A hollow shaft must carry the drive of a robot's forearm roll from a gear at the elbow to a reducer at the wrist. One an arm, 120 a year.

All positions count from its rear end. A gear with a 50 mm bore sits at 0 to 32, with a 6 x 6 x 25 key at 16 and an M6 set screw opposite at 25. A ball bearing, 50 bore, follows at 32 to 48. A lip seal for 50 mm runs at about 1,019 to 1,027. The reducer's sleeve, 50 bore, begins at 1,050, with an equal key at 1,082; the shaft may end anywhere from 1,096 to 1,108. The keyways in gear and sleeve are 3.8 mm deep.

A second shaft, 35 mm in diameter, turns inside at another speed. It needs a needle bearing, 42 x 20, flush in the rear end, and one whose outer end is 35 mm inside the front end. A bronze thrust washer, 35 x 52 x 3, runs between the rear end and that shaft's own gear.

Torque peaks at 98 N m, at up to 1,430 rpm. Bearings and seal are pushed on from the ends.

One diameter serves gear, bearing, seal and sleeve, so the outside of ready-ground shafting can be used as it comes: hardened, 50 mm across, sawn a little long and faced to 1,100 mm. The rear face is finished smooth and square, as the thrust washer runs on it. The 40 mm bore is a special order, as stock tube of this size has thicker walls. It clears the inner shaft by 2.5 mm all round.

Torque is no problem for the tube: 98,000 x 25 / 362,000 = 7 MPa. The hard surface suits the seal's lip.

Both ends are ground to a short cone, 0.45 mm deep over 3 mm, to lead the bearing and the reducer's sleeve on. For the seal that isn't enough: its free lip is smaller than the cone's 49.1 mm end, and on its way it crosses the open key seat, whose edges would cut it. It must go on over a thin, tapered fitting sleeve that covers the front 35 mm, before the key is put in. The needle bearings' seats are bored true to the outside, then reamed to 42 mm, 21 mm deep at the rear and 56 mm at the front.

The key seats are 2.5 mm deep. Where they lie over a reamed seat, only 1.5 mm of metal is left under the key. That is the thinnest place and the price of a 50 mm outside. The key presses on its seat with 98,000 / 25 = 3.9 kN. A dimple holds the set screw; it is 1.5 mm deep at its rim and 3.4 mm at the drill's point, which leaves 1.6 mm of metal.

The part in build123d (millimetres):

```python
"""J4 shaft, which drives the forearm's roll. Its rear end, from which the brief counts, lies at z = -135, and its front end at z = 965."""

import math
from typing import NamedTuple
from build123d import *

WRIST_MODULE, WHEEL_W, WHEEL_L = 2, 18, 32
WRIST_TEETH = {4: (28, 72), 5: (34, 66), 6: (40, 60)}  # of the pinion and the wheel that drive each shaft
WHEEL_ZS = {4: -135, 5: -170, 6: -205}
SHAFTS = {4: (50, 40, -135, 965), 5: (35, 25, -170, 1005), 6: (20, 0, -223, 1055)}  # outside, bore, ends
SHAFT_CONE = (0.45, 3)  # depth and length
SPLINES = {5: 34, 6: 42}  # the length of the four grooves in the front ends of the other two shafts
NEEDLES, NEEDLE_SUNK = {20: (26, 20), 25: (32, 20), 30: (37, 20), 35: (42, 20), 40: (47, 12)}, 35  # drawn cups by their shaft, outside and length
KEY, KEY_L, KEY_SUNK = 6, 25, 2.5  # the key is to DIN 6885 A; its seat is 1 mm shallower than that standard's
DIMPLE = 1.5  # under a set screw
PITCH = {4: 0.7, 5: 0.8, 6: 1, 8: 1.25, 10: 1.5, 12: 1.75, 16: 2, 20: 2.5, 24: 3}
CLEARANCE = {4: 4.5, 5: 5.5, 6: 6.6, 8: 9, 10: 11, 12: 13.5, 16: 17.5, 20: 22, 24: 26}
TAP_DRILL = {4: 3.3, 5: 4.2, 6: 5, 8: 6.8, 10: 8.5, 12: 10.2, 16: 14, 20: 17.5, 24: 21}
COUNTERBORE = {5: 10, 6: 11, 8: 15, 10: 18, 12: 20, 16: 26, 20: 36}
X, Y, Z = Vector(1, 0, 0), Vector(0, 1, 0), Vector(0, 0, 1)


def facing(out, origin=(0, 0, 0), across=None):
    """A plane whose z is out."""
    return Plane(origin=origin, x_dir=across or (Y if abs(out.X) > 0.9 else X), z_dir=out)


def outline(points):
    """A face through (x, y) corners; (x, y, r) rounds that corner."""
    corners, ends = [Vector(p[0], p[1]) for p in points], []
    for k, here in enumerate(corners):
        back, on = (corners[k - 1] - here).normalized(), (corners[(k + 1) % len(corners)] - here).normalized()
        r, half = points[k][2] if len(points[k]) > 2 else 0, math.radians(back.get_angle(on)) / 2
        ends.append((here + back * (r / math.tan(half)), here + (back + on).normalized() * (r / math.sin(half) - r), here + on * (r / math.tan(half))) if r else (here, None, here))
    edges = []
    for (a, middle, b), (c, _, _) in zip(ends, ends[1:] + ends[:1]):
        edges += [Edge.make_three_point_arc(a, middle, b)] if middle is not None else []
        edges += [Edge.make_line(b, c)] if (c - b).length > 1e-6 else []
    return Face(Wire(edges))


def oblong(x0, x1, y0, y1, r=0):
    return [(x0, y0, r), (x1, y0, r), (x1, y1, r), (x0, y1, r)]


def centred(w, h, r=0, x=0, y=0):
    return oblong(x - w / 2, x + w / 2, y - h / 2, y + h / 2, r)


def spin(profile, plane=Plane.XY, mode=Mode.ADD):
    """Revolves (radius, height) corners about the plane's z."""
    revolve(plane.location * Plane.XZ.location * outline(profile), Axis(plane.origin, plane.z_dir), mode=mode)


class Holes(NamedTuple):
    """Like holes, with their mouths at the points and out pointing away from the metal.

    clear, sink and tap are named by their thread; drill, ream and bore by their diameter; face clears a round seat of that diameter.
    sunk: the depth of a counterbore. over: how high the metal stands above the mouth beforehand. cast: the hole that is there already.
    lead: the chamfer that leads a bearing or seal in.
    """
    kind: str
    d: float
    at: list
    out: Vector
    depth: float
    sunk: float = 0
    through: bool = False
    over: float = 0
    cast: float = 0
    lead: float = 0

    def profile(self):
        top, bottom = self.over + 0.01, -self.depth - 0.01 * (self.through or self.kind in ("clear", "sink"))
        r = (CLEARANCE[self.d] if self.kind in ("clear", "sink") else self.d) / 2
        if self.kind == "sink":
            wall = [(1.12 * self.d + top, top), (r, r - 1.12 * self.d), (r, bottom)]
        elif self.kind == "clear" and (self.sunk or self.over):
            wall = [(COUNTERBORE[self.d] / 2, top), (COUNTERBORE[self.d] / 2, -self.sunk), (r, -self.sunk), (r, bottom)]
        elif self.lead:
            wall = [(r + self.lead + top, top), (r, -self.lead), (r, bottom)]
        else:
            wall = [(r, top), (r, bottom)]
        if self.kind == "tap" and not self.through:
            r, bottom = TAP_DRILL[self.d] / 2, bottom - 2 * PITCH[self.d]
            wall += [(r, -self.depth), (r, bottom)]
        pointed = self.kind in ("tap", "drill", "ream") and not self.through
        return [(0, top), *wall, (0, bottom - 0.6 * r * pointed)]

    def seats(self, frame=Location(), lift=0):
        """Where the screws, nuts or washers of these holes lie."""
        return [frame * facing(self.out, Vector(p) + self.out * (lift - self.sunk)).location for p in self.at]

    def threads(self):
        return [{"male": False, "d": self.d, "pitch": PITCH[self.d], "from": tuple(p), "to": tuple(Vector(p) - self.out * self.depth)} for p in self.at]


class Flat(NamedTuple):
    """A milled oblong seat about the plane's origin; the metal stood over it by that much."""
    plane: Plane
    w: float
    h: float
    over: float
    corner: float = 10


class Spigot(NamedTuple):
    """A milled face out to that diameter, on which a pilot of diameter d is left standing."""
    plane: Plane
    d: float
    outside: float
    over: float


def room(feature):
    """The solids that a feature takes away."""
    if isinstance(feature, Flat):
        return [Solid.extrude(feature.plane * outline(centred(feature.w, feature.h, feature.corner)), feature.plane.z_dir * (feature.over + 0.01))]
    if isinstance(feature, Spigot):
        return [feature.plane.location * Solid.revolve(Plane.XZ * outline(oblong(feature.d / 2, feature.outside / 2, 0, feature.over)), 360, Axis.Z)]
    hole = Solid.revolve(Plane.XZ * outline(feature.profile()), 360, Axis.Z)
    return [facing(feature.out, p).location * hole for p in feature.at]


def cut(*features):
    add([solid for feature in features for solid in room(feature)], mode=Mode.SUBTRACT)


def taps(d, at, out, depth, through=False):
    return Holes("tap", d, at, out, depth, through=through)


def keyseat(d, z, length=KEY_L, out=X):
    return Flat(facing(out, out * (d / 2 - KEY_SUNK) + Z * z), KEY, length, KEY_SUNK, KEY / 2)


class Gear(NamedTuple):
    """A spur gear with a keyed hub, along z. Its flanks stay as hobbed and hardened, where a gear grinder would finish them"""
    module: float
    count: int
    face: tuple
    hub: tuple
    hub_d: float
    bore: float
    key: tuple  # width, and its floor from the axis
    screw_z: float = None
    dimple: float = 0
    journal: tuple = ()  # beyond the teeth
    seat_end: float = None  # from here on the bore is relieved

    def ends(self):
        return min(self.face + self.hub), max(self.face + self.hub + self.journal)

    def set_screw(self):
        return taps(6, [(-self.hub_d / 2, 0, self.screw_z)], -X, (self.hub_d - self.bore) / 2 + 1, True)

    def set_screw_seat(self):
        return facing(-X, (self.dimple - self.bore / 2 - 8, 0, self.screw_z)).location


def keyed_hub(d):
    return d, (KEY, d / 2 + KEY - KEY_SUNK + 0.3)


WRIST_WHEELS = {n: Gear(WRIST_MODULE, WRIST_TEETH[n][1], (z, z + WHEEL_W), (z + WHEEL_W, z + WHEEL_L), SHAFTS[n][0] + 22, *keyed_hub(SHAFTS[n][0]), z + WHEEL_L - 7, DIMPLE) for n, z in WHEEL_ZS.items()}
SPLINE_WAYS = (X, Y, -X, -Y)


def shaft_cuts(n):
    d, _, _, end = SHAFTS[n]
    front = [keyseat(d, end - (SPLINES[n] - KEY) / 2, SPLINES[n] + KEY, out) for out in SPLINE_WAYS] if n in SPLINES else [keyseat(d, end - 18)]
    return [keyseat(d, WHEEL_ZS[n] + WHEEL_L / 2), *front]


def needle_seats(n):
    """For the sealed bearings of the next shaft inside."""
    if n == 6:
        return []
    (d, length), (start, end) = NEEDLES[SHAFTS[n + 1][0]], SHAFTS[n][2:]
    return [Holes("ream", d, [(0, 0, start)], -Z, length + 1), Holes("ream", d, [(0, 0, end)], Z, NEEDLE_SUNK + length + 1)]


def dimple(n):
    return Holes("drill", 6.2, [(-SHAFTS[n][0] / 2, 0, WRIST_WHEELS[n].screw_z)], -X, DIMPLE)


def shaft_ends(n):
    """The cones that lead the rear and the front end into bearings and hubs."""
    (d, _, start, end), (depth, length) = SHAFTS[n], SHAFT_CONE
    return [(d / 2 - depth, start), (d / 2, start + length)], [(d / 2, end - length), (d / 2 - depth, end)]


n = 4

d, inside, start, end = SHAFTS[n]
rear, front = shaft_ends(n)
with BuildPart() as shaft:
    spin([(inside / 2, start), *rear, *front, (inside / 2, end)])
    cut(*shaft_cuts(n), *needle_seats(n), dimple(n))

result = shaft.part
```
